This link joins the forearm-roll joint A of an assistive arm to its wrist joint B.

- A: axis Z, split at z = 0. Its 61.9 mm barrel enters to z = 13.5; behind it, screw heads 60.2 mm across reach z = 15.1, leads 59 mm across z = 23, where they bend inward on a radius of about 9 mm, and parts up to 54 mm across z = 33.
- B: axis parallel to X at z = 205, split at x = 0. An equal barrel enters to x = −13.5; behind it, screw heads and leads up to 54 mm across reach x = −21, where the leads bend inward on a radius of about 7 mm, and parts 42 mm across x = −29.
- Each barrel has a 2 mm pin (A: toward −X; B: toward A) and M2.5 threads 4.2 mm from the split, 45°, 90° and 135° to either side of it.
- Rubber rings cover 9 mm beside each split, on collars of 67.4 mm: at A a sealing lip runs on the collar, at B the ring grips it.
- The wrist starts on the +X side of B and folds back by up to 160° toward −Y and 108° toward +Y. Its far end, from x = −31 to 37, then lies beside the waist.
- Leads of 2.4 and 1.8 mm pass inside.
- 1 kg acts 253 mm beyond B; peak bending at z = 115 is 24 N m, peak twist 19 N m.
- Bending here may lower that load by 0.5 mm at most.
- 60 a year.

Stiffness decides the material. The waist is a hollow oval of about 24 × 32 mm with a 3.3 mm wall, I = 15,100 mm⁴ the weak way. At z = 115, 1 kg with a 343 mm lever bends it by 3.4 N m. Over 100 mm of waist, aluminium lets the load drop 0.1 mm; sintered nylon would let it drop about 4.5 mm. Strength is no issue: 24 N m gives 19 MPa.

A356 in temper T6, sand-cast round one core, gives the hollow shape without a costly die. The skin starts round at A, narrows to the waist and widens into a barrel on the −X side, where B's module lies. The waist stays on that side too, which leaves +X free for the near end of the folding wrist, and it is narrow along Y, which makes room beside it for the far end.

Thick rims, 16 mm deep, allow for boring both sockets to 62 mm, each in its own set-up. Six countersunk M2.5 holes and an open pin slot fix each module. The inside stays open from end to end for the leads.

CAD program (FreeCAD, mm):

```python
"""Forearm."""

import math
import FreeCAD as App
import Part
from FreeCAD import Vector

J5_AT = (0, 0, 205)  # the far split in the frame of the link
RING_HALF = 9  # half the gap between two shells, which a joint ring fills
SMALL_LINK = 68
CAST_WALL = 3.3
BOSS_DEPTH = 16  # of the thick rim that a socket is bored in
D, COLLAR, ROW = 62, 67.4, 4.2
EDGE = 0.3  # lead-in on every turned edge, and the break of a milled one
ROW_PLACES = 8
PIN = 2
PIN_SLOT = 5.7
SOCKET_DEPTH = 13.5
SOCKET_MOUTH = 0.3
SOCKET_LEAD_IN = 0.6
SHOULDER = D - 1.2
BOSS_RIM = min(COLLAR, SMALL_LINK - 1.2)
FOREARM = dict(
    barrels=[(205, -9, -35, 68, 1, 1, 10)], blend=10,
    neck=[(9, -34, 34, -34, 34, 2), (20, -34, 34, -34, 34, 2), (31, -32, 32, -33, 33, 2), (46, -29, 20, -28, 28, 2), (65, -27, 9, -21, 21, 2), (85, -25, 2, -17, 17, 2),
          (115, -25, -1, -16, 16, 2.1), (145, -27, -5, -18, 18, 2.2), (170, -31, -10, -23, 23, 2.4), (195, -32, -13, -27, 27, 2.5), (212, -30, -17, -18, 18, 2)],
    sections=[(34, 0, 9, 34, 180, 0), (34, 0, 20, 34, 180, 0), (32, 0, 32, 33, 180, 0), (21, 0, 47, 26, 180, 0), (9, 0, 66, 18, 180, 0), (1, 0, 90, 13, 180, 0), (-2, 0, 120, 12, 180, 0), (-6, 0, 146, 12, 176, 0),
              (-9, 0, 160, 14, 160, 0), (-11, 0, 166, 19, 132, 0), (-12, 0, 169, 29, 113, 0), (-11, 0, 171, 34, 101, 0), (-9, 0, 171, 34, 90, 0)])


def through(rows, at):
    """The row at a value of its first column, on smooth curves that never overshoot the rows."""
    at = min(max(at, rows[0][0]), rows[-1][0])
    k = min(sum(row[0] <= at for row in rows), len(rows) - 1) - 1
    rate = lambda i, c: (rows[i + 1][c] - rows[i][c]) / (rows[i + 1][0] - rows[i][0])

    def slope(i, c):
        p, q = rate(max(i - 1, 0), c), rate(min(i, len(rows) - 2), c)
        return 2 * p * q / (p + q) if p * q > 0 else 0

    h = rows[k + 1][0] - rows[k][0]
    t = (at - rows[k][0]) / h
    return [(1 + 2 * t) * (1 - t) ** 2 * rows[k][c] + t * t * (3 - 2 * t) * rows[k + 1][c] + t * (1 - t) * h * ((1 - t) * slope(k, c) - t * slope(k + 1, c))
            for c in range(1, len(rows[0]))]


def blended(a, b, size):
    """The nearer of two surfaces, with a round blend where they meet."""
    return min(a, b) - max(size - abs(a - b), 0) ** 2 / (4 * size) if size > 0 else min(a, b)


def outside(link, x, y, z):
    """About how far a point lies outside a link's skin."""
    if "table" not in link:
        link["table"] = [through(link["neck"], link["neck"][0][0] + k / 20) for k in range(20 * (link["neck"][-1][0] - link["neck"][0][0]) + 1)]
    x0, x1, y0, y1, n = link["table"][min(max(round(20 * (z - link["neck"][0][0])), 0), len(link["table"]) - 1)]
    a, b = (x1 - x0) / 2, (y1 - y0) / 2
    gap = ((abs((x - x0 - a) / a) ** n + abs((y - y0 - b) / b) ** n) ** (1 / n) - 1) * min(a, b)
    gap += max(link["neck"][0][0] - z - 1, z - link["neck"][-1][0] - 1, 0)
    for height, face, back, d, taper, crown, edge in link["barrels"]:
        length, r = abs(back - face), math.hypot(y, z - height)
        deep = (x - face) * math.copysign(1, back - face)
        side = r - d / 2 + taper * (max(deep - 8, 0) / (length - 8)) ** 2
        end = deep - length + crown * (2 * r / d) ** 2
        barrel = max(-blended(-side, -end, edge), -deep - 1)
        gap = -blended(-gap, -blended(2.5 - deep, d / 2 + 5 - r, 4), 4)  # the neck keeps clear of the joint ring
        gap = blended(gap, barrel, link["blend"] * min(max(deep / 8, 0), 1))
    return gap


def skin_point(link, middle, way):
    """Where a ray from inside meets the skin."""
    (x, y, z), (u, v, w), near = middle, way, 0
    gap = lambda reach: outside(link, x + u * reach, y + v * reach, z + w * reach)
    while gap(far := near + max(-0.6 * gap(near), 1.5)) < 0:
        near = far
    for _ in range(3):
        a, b = gap(near), gap(far)
        hit = near + (far - near) * a / (a - b) if a != b else near
        near, far = (hit, far) if gap(hit) < 0 else (near, hit)
    return x + u * hit, y + v * hit, z + w * hit


def skin_normal(link, p):
    x, y, z = p
    return Vector(*[outside(link, x + u, y + v, z + w) - outside(link, x - u, y - v, z - w) for u, v, w in ((1, 0, 0), (0, 1, 0), (0, 0, 1))]).normalize()


def skin_sections(link, around=44):
    """Points round each section, evenly spaced along the skin."""
    rows, sections = [(k, *row) for k, row in enumerate(link["sections"])], []
    for k in range(3 * len(rows) - 2):
        x, y, z, depth, bend, tilt = through(rows, k / 3)
        tilted = App.Rotation(Vector(1, 0, 0), tilt)
        out = tilted.multVec(Vector(math.cos(math.radians(bend)), 0, math.sin(math.radians(bend))))
        middle, axes = tuple(Vector(x, y, z) + out * depth), list(zip(tilted.multVec(Vector(0, 1, 0)), out))
        ray = lambda turn: skin_point(link, middle, [a * math.sin(turn) - b * math.cos(turn) for a, b in axes])
        turns = [2 * math.pi * i / 96 for i in range(97)]
        rough, run = [ray(turn) for turn in turns], [0]
        for a, b in zip(rough, rough[1:]):
            run.append(run[-1] + math.dist(a, b))
        by_length = list(zip(run, turns))
        sections.append([Vector(*ray(through(by_length, run[-1] * i / around)[0])) for i in range(around)])
    return sections


def evened(grid):
    """Each point of a grid of sections, drawn toward its four neighbours; the two mouths stay."""
    inner = [[p * 0.3 + (a[i] + c[i]) * 0.25 + (b[i - 1] + b[(i + 1) % len(b)]) * 0.1 for i, p in enumerate(b)] for a, b, c in zip(grid, grid[1:], grid[2:])]
    return [grid[0], *inner, grid[-1]]


def onto_skin(link, p):
    normal, gap = skin_normal(link, p), outside(link, *p)
    return p - normal * (gap / max(2 * (outside(link, *(p + normal * 0.5)) - gap), 0.5))


def spline(points, start, end):
    """A cubic curve through points at parameters 0, 1, 2..., with the given derivatives at its ends."""
    last = len(points) - 1
    rates = [start] + [Vector() for _ in range(last - 1)] + [end]
    for _ in range(40):  # settles on continuous curvature at every point
        for i in range(1, last):
            rates[i] = ((points[i + 1] - points[i - 1]) * 3 - rates[i - 1] - rates[i + 1]) * 0.25
    after = [p + rate * (1 / 3) for p, rate in zip(points, rates)]
    before = [p - rate * (1 / 3) for p, rate in zip(points, rates)]
    poles = [points[0], after[0], *[after[i] * 2 - before[i + 1] for i in range(1, last)], before[last], points[last]]
    curve = Part.BSplineCurve()
    curve.buildFromPolesMultsKnots(poles, [4] + [1] * (last - 1) + [4], [float(k) for k in range(last + 1)], False, 3)
    return curve.toShape()


def outline(points):
    """A smooth closed curve through points, in two halves."""
    count, edges = len(points), []
    way = lambda k: (points[(k + 1) % count] - points[k - 1]) * (2 / 3) - (points[(k + 2) % count] - points[k - 2]) * (1 / 12)
    for first in (0, count // 2):
        half = [points[(first + k) % count] for k in range(count // 2 + 1)]
        draft = (half[0] - half[-1]).normalize() * 0.01  # each half leans in a little from the seam
        edges.append(spline(half, way(first) - draft, way((first + count // 2) % count) - draft))
    return Part.Wire(edges)


def lofted(sections):
    return Part.makeLoft([outline(points) for points in sections], True, False, False, 8)


def skin(link, wall):
    """A link's outer body, and the room inside its wall, which runs 1 mm past both mouths."""
    sections = skin_sections(link)
    for _ in range(10):
        sections[1:-1] = [[onto_skin(link, p) for p in points] for points in evened(sections)[1:-1]]
    normals = [[skin_normal(link, p) for p in points] for points in sections]
    for end in (0, -1):
        middle = sum(sections[end], Vector()) * (1 / len(sections[end]))
        normals[end] = [(p - middle).normalize() for p in sections[end]]
    for _ in range(3):
        normals = evened(normals)
    rooms = [[p - Vector(normal).normalize() * wall for p, normal in zip(*row)] for row in zip(sections, normals)]
    for end, inner in ((0, 1), (-1, -2)):
        axis = normals[end][0].cross(normals[end][11]).normalize()
        past = axis * math.copysign(1, axis.dot(sum(sections[end], Vector()) - sum(sections[inner], Vector())))
        rooms[end] = [p + past for p in rooms[end]]
    return lofted(sections), lofted(rooms)


CLEARANCE = 2.8  # for the M2.5 screws of the row
FLAT_HEAD = 5.6  # ISO 10642


def broken(profile, size=EDGE):
    """A counter-clockwise (r, z) profile with its outside corners chamfered."""
    points = []
    for a, b, c in zip(profile[-1:] + profile[:-1], profile, profile[1:] + profile[:1]):
        before, after = math.dist(a, b), math.dist(b, c)
        if b[0] and (b[0] - a[0]) * (c[1] - b[1]) - (b[1] - a[1]) * (c[0] - b[0]) > 0.9 * before * after:
            cut = min(size, round(before * 0.35, 2), round(after * 0.35, 2))
            points += [(b[0] + (p[0] - b[0]) * cut / length, b[1] + (p[1] - b[1]) * cut / length) for p, length in ((a, before), (c, after))]
        else:
            points.append(b)
    return points


def turned(profile):
    points = [Vector(r, 0, z) for r, z in profile]
    return Part.Face(Part.makePolygon(points + points[:1])).revolve(Vector(0, 0, 0), Vector(0, 0, 1), 360)


def spaced(count, first=0):
    return [first + 360 * k / count for k in range(count)]


ROW_ANGLES = [angle for angle in spaced(ROW_PLACES) if angle % 180]


def socket_holes():
    """Countersunk holes that run inward from the collar."""
    r, sink, depth = CLEARANCE / 2, FLAT_HEAD / 2, (COLLAR - D) / 2 + 0.3
    hole = turned([(0, 0.5), (sink, 0.5), (sink, 0), (r, r - sink), (r, -depth), (0, -depth)])
    outward = App.Placement(Vector(COLLAR / 2, 0, ROW), App.Rotation(Vector(0, 1, 0), 90))
    return [hole.transformed((App.Placement(Vector(), App.Rotation(Vector(0, 0, 1), angle)) * outward).toMatrix()) for angle in ROW_ANGLES]


def pin_slot():
    return Part.makeBox(6, PIN + 0.1, PIN_SLOT, Vector((D + COLLAR) / 4 - 3, -(PIN + 0.1) / 2, 0))


# the two sockets: Z into the link, X toward the pin
SEATS = [App.Placement(Vector(0, 0, 0), App.Rotation(Vector(0, 0, 1), 180)),
         App.Placement(Vector(*J5_AT), App.Rotation(Vector(1, 0, -1), 180))]


def bore_sockets(housing):
    rim = turned(broken([(COLLAR / 2, SOCKET_MOUTH), (COLLAR / 2, RING_HALF), (BOSS_RIM / 2, RING_HALF), (BOSS_RIM / 2, BOSS_DEPTH),
                         (SHOULDER / 2, BOSS_DEPTH), (SHOULDER / 2, SOCKET_MOUTH)]))
    bore = turned([(0, 0), (D / 2 + SOCKET_LEAD_IN, 0), (D / 2, SOCKET_LEAD_IN), (D / 2, SOCKET_DEPTH), (0, SOCKET_DEPTH)])
    for at in SEATS:
        place = at.toMatrix()
        housing = housing.fuse(rim.transformed(place)).removeSplitter()
        housing = housing.cut(bore.transformed(place)).removeSplitter()
        for cutter in [*socket_holes(), pin_slot()]:
            housing = housing.cut(cutter.transformed(place))
        housing = housing.removeSplitter()
    return housing


outer, room = skin(FOREARM, CAST_WALL)
result = bore_sockets(outer.cut(room))
Part.show(result)
```
